This part links the base of a knee-exercise machine to a sleeve that carries the leg frame, on the patient's right. The sleeve slides along it to set the thigh length.

Datum: the pivot axis, with the sliding part drawn at 18° above horizontal.
- Pivot: a 6 mm pin in a 6 × 10 × 16 bush, in a fork 16.4 wide. The part swings about 80° in use.
- The sliding axis crosses the vertical through the pivot 65 above it. Distances along it start there.
- Sleeve: bore 16.4, 190 long. Its near end stands between 65 and 165.
- A spring plunger with a 6 mm pin comes from the side facing the leg. It must lock at 11 places, 10 apart, from 100 to 200.
- A 4 mm pointer pin crosses at 228.
- Load: 400 N along the line from the pivot to a pin on the sleeve's end, which passes 55 from the crossing point.
- Wiped with disinfectant. 400 a year.

A round bar would do the job but weigh more, so I bend one stainless tube, Ø16 × 2. It slides in the 16.4 bore and fits the 16.4 fork. Polished 304 needs no coating that the sleeve would scrape off.

The tube runs straight up from the pivot and turns into the sliding axis with a 24 mm centreline radius. The bend ends about 17 mm past the crossing point, well clear of the sleeve at its nearest. The straight runs on to 252, which leaves 87 mm inside the sleeve at the longest setting.

The bend is the worst section: 400 N × 55 mm over 275 mm³ is 80 MPa. The row of plunger holes lies on the side wall, on the neutral axis of that bending, so it costs little strength. Each hole is Ø6.2, countersunk to Ø7.5 to lead the pin in, and goes through the inner wall only. The pivot end is reamed Ø10 for the bush.

CAD program (FreeCAD, mm):

```python
"""Right hip arm."""

import math
import FreeCAD as App
import Part
from FreeCAD import Vector

ARM_ANGLE = 18
ARM_RISE = 65
DRUM_AT = 190
ARM_D, ARM_WALL, ARM_L, ARM_R, ARM_BELOW = 16, 2, 252, 24, 9
THIGH_STEPS = range(-90, 11, 10)  # thighs of 310 to 490, 18 a step
PLUNGER_PIN = 6
POINTER_AT = 228
POINTER_D = 4


def polar(radius, angle):
    return radius * math.cos(math.radians(angle)), radius * math.sin(math.radians(angle))


ARM_WAY = Vector(0, *polar(1, 180 - ARM_ANGLE))
ARM_BEND = Vector(0, 0, ARM_RISE)
ARM_HOLES = [ARM_BEND + ARM_WAY * (DRUM_AT + step) for step in THIGH_STEPS]
ARM_POINTER = ARM_BEND + ARM_WAY * POINTER_AT
HIP_BUSH_D, INDEX_HOLE, INDEX_SINK = 10, PLUNGER_PIN + 0.2, PLUNGER_PIN + 1.5
side = 1


def bent(diameter):
    """Rod bent along the arm's path."""
    radius = diameter / 2
    tangent = ARM_R / math.tan(math.radians(90 + ARM_ANGLE) / 2)
    start, end = ARM_BEND - Vector(0, 0, tangent), ARM_BEND + ARM_WAY * tangent
    lower = Part.makeCylinder(radius, ARM_BELOW + start.z, Vector(0, 0, -ARM_BELOW))
    disc = Part.Face(Part.Wire(Part.makeCircle(radius, start)))
    elbow = disc.revolve(start - Vector(0, ARM_R, 0), Vector(1, 0, 0), 90 - ARM_ANGLE)
    upper = Part.makeCylinder(radius, ARM_L - tangent, end, ARM_WAY)
    return lower.fuse([elbow, upper]).removeSplitter()


def cross_hole(diameter, spot):
    """Cutter along x through both walls."""
    return Part.makeCylinder(diameter / 2, 2 * ARM_D, spot - Vector(ARM_D, 0, 0), Vector(1, 0, 0))


def index_hole(spot):
    """Countersunk cutter through one wall, begun 1 mm outside the tube."""
    start, way = spot - Vector(side * (ARM_D / 2 + 1), 0, 0), Vector(side, 0, 0)
    hole = Part.makeCylinder(INDEX_HOLE / 2, 2 * ARM_WALL + 1, start, way)
    sink = Part.makeCone(INDEX_SINK / 2 + 1, 0, INDEX_SINK / 2 + 1, start, way)
    return hole.fuse(sink)


arm = bent(ARM_D).cut(bent(ARM_D - 2 * ARM_WALL))
arm = arm.cut(cross_hole(HIP_BUSH_D, Vector(0, 0, 0)))
arm = arm.cut(cross_hole(POINTER_D - 0.02, ARM_POINTER))
for spot in ARM_HOLES:
    arm = arm.cut(index_hole(spot))

result = arm.removeSplitter()
Part.show(result)
```
